Each driven wheel of a 100 kg robot turns on an axle that this piece holds, so that road shocks stay out of the gearbox. Four per robot, 800 a year.

Datum: outer face of the drive bracket, on the wheel's axis; distances outward.
- Bracket: recess 58 across and 5 deep, with an O-ring of 1.5 cord on its floor; four M8 threads on an 80 circle.
- Axle: two bearings 25 × 52 × 15, starting at 9 and 65, their inner rings clamped over a spacer. A lip seal 35 × 52 × 7 closes the outer end.
- The axle's flange, 60 across, turns from 93 outward.
- Wheel's middle plane at 75. Loads there: 900 N upward at a kerb; or 490 N upward with 400 N sideways at the tyre's 150 mm radius.
- Mud, water, hot and cold days.

Everything here is round and must run true, so it is turned from 6061 bar. Seats for the 52 mm bearings open at either end, with a 46 mm bore between them as a shoulder for both. The body ends at 90, 3 short of the turning flange, and its outer seat is deep enough for bearing and seal.

The inner bearing's shoulder stands 0.2 off its ring. Axle and housing can then grow differently with heat without squeezing the balls, provided that this ring slides in its seat, and the axle is still caught both ways. Over the 56 between the bearings, 40 degrees part aluminium and steel by 56 × 0.000012 × 40 = 0.03, which the balls would have to take if both seats were tight. So only the outer seat is 51.98, 0.02 tight. The inner one is H7 (52.00 to 52.03), drawn at 52.015, and with rings of 51.987 to 52 it has a play of 0 to 0.043 at 20 degrees. 40 degrees of cold close it by 52 × 0.000012 × 40 = 0.025: a middling pair then just loses its play, and the tightest grips. There the balls must take whatever the bearings' end play leaves of the 0.03.

The seat is no looser, because play here reaches the gearbox. A kerb hardly finds it, as the wheel's middle plane is only 2.5 from the outer bearing's middle: the inner one carries 900 × 2.5 / 56 = 40 N. Sideways scrub puts 400 × 150 / 56 = 1070 N on it. The loosest ring then moves 0.043 / 2 = 0.0215 before it meets its seat. The axle tilts about the outer bearing's middle, and the mouth of its bore for the gearbox's shaft, 73 from there, moves 0.0215 × 73 / 56 = 0.028. The shaft has only 0.01 either way in that bore. So scrub can push it aside by 0.018, and by 0.034 when it is 40 degrees hotter. F7 (52.03 to 52.06) would slide in any cold, but make these 0.038 and 0.054.

The worst bending is sideways scrub: 400 × 150 + 490 × 62 = 90 N m at the flange's face. On a 64 / 52 tube that is about 6 MPa, so the 6 mm wall is there to keep the seats round.

The flange is 96 across, because M8 heads on the 80 circle need it. A spigot 3.8 long leaves 1.2 in the recess and squeezes the O-ring.

The model, in FreeCAD:

```python
"""Bearing housing."""

import math
import FreeCAD as App
import Part
from FreeCAD import Vector

TUB_HALF = 125
BRACKET_H = 90
FLANGE_Y = TUB_HALF + BRACKET_H
HOUSING_D, HOUSING_L, HOUSING_FLANGE, HOUSING_T, HOUSING_PCD, HOUSING_SPIGOT, SPIGOT_RECESS = 64, 90, 96, 13, 80, 58, 5
B6205 = (25, 52, 15, 33.6)
SEAT_TIGHT = 0.02
SEAT_SLIDE = 0.015  # the inner bearing's seat is H7, 52.00 to 52.03, so that its ring can slide
RING_FLOAT = 0.2
BEARING_Y = (FLANGE_Y + 9, FLANGE_Y + 65)
CLEAR = {3: 3.4, 4: 4.5, 5: 5.5, 6: 6.6, 8: 9}


def sin(a):
    return math.sin(math.radians(a))


def cos(a):
    return math.cos(math.radians(a))


def chamfered(points):
    """A closed outline of (r, z) or (r, z, chamfer), with the chamfers cut."""
    out = []
    for before, p, after in zip(points[-1:] + points, points, points[1:] + points[:1]):
        out += [tuple(p[i] + (q[i] - p[i]) * p[2] / math.dist(p[:2], q[:2]) for i in (0, 1)) for q in (before, after)] if len(p) > 2 else [p]
    return out


def turned(profile):
    points = [Vector(r, 0, z) for r, z in chamfered(profile)]
    face = Part.Face(Part.makePolygon(points + points[:1]))
    body = face.revolve(Vector(0, 0, 0), Vector(0, 0, 1), 360)
    return Part.makeSolid(body.Shells[0])


def circle_of(d, count, z=0, first=45):
    return [Vector(d / 2 * cos(first + 360 * k / count), d / 2 * sin(first + 360 * k / count), z) for k in range(count)]


def drilled(shape, places, d, depth):
    return shape.cut([Part.makeCylinder(d / 2, depth, p, Vector(0, 0, -1)) for p in places])


HOUSING_NOSE = SPIGOT_RECESS - 1.2  # the O-ring is squeezed under it
HOUSING_STEPS = (BEARING_Y[0] + B6205[2] + RING_FLOAT - FLANGE_Y, BEARING_Y[1] - FLANGE_Y)
HOUSING_SEAT = (B6205[1] - SEAT_TIGHT) / 2
HOUSING_SLIDE = (B6205[1] + SEAT_SLIDE) / 2
HOUSING_PROFILE = [(HOUSING_SLIDE, -HOUSING_NOSE, 0.5), (HOUSING_SPIGOT / 2 - 0.02, -HOUSING_NOSE, 0.3), (HOUSING_SPIGOT / 2 - 0.02, 0), (HOUSING_FLANGE / 2, 0, 0.5), (HOUSING_FLANGE / 2, HOUSING_T, 1),
                   (HOUSING_D / 2, HOUSING_T, 1), (HOUSING_D / 2, HOUSING_L, 1), (HOUSING_SEAT, HOUSING_L, 0.5), (HOUSING_SEAT, HOUSING_STEPS[1]), (23, HOUSING_STEPS[1]), (23, HOUSING_STEPS[0]), (HOUSING_SLIDE, HOUSING_STEPS[0])]

housing = turned(HOUSING_PROFILE)
housing = drilled(housing, circle_of(HOUSING_PCD, 4, HOUSING_T, 0), CLEAR[8], HOUSING_T)

result = housing
Part.show(result)
```
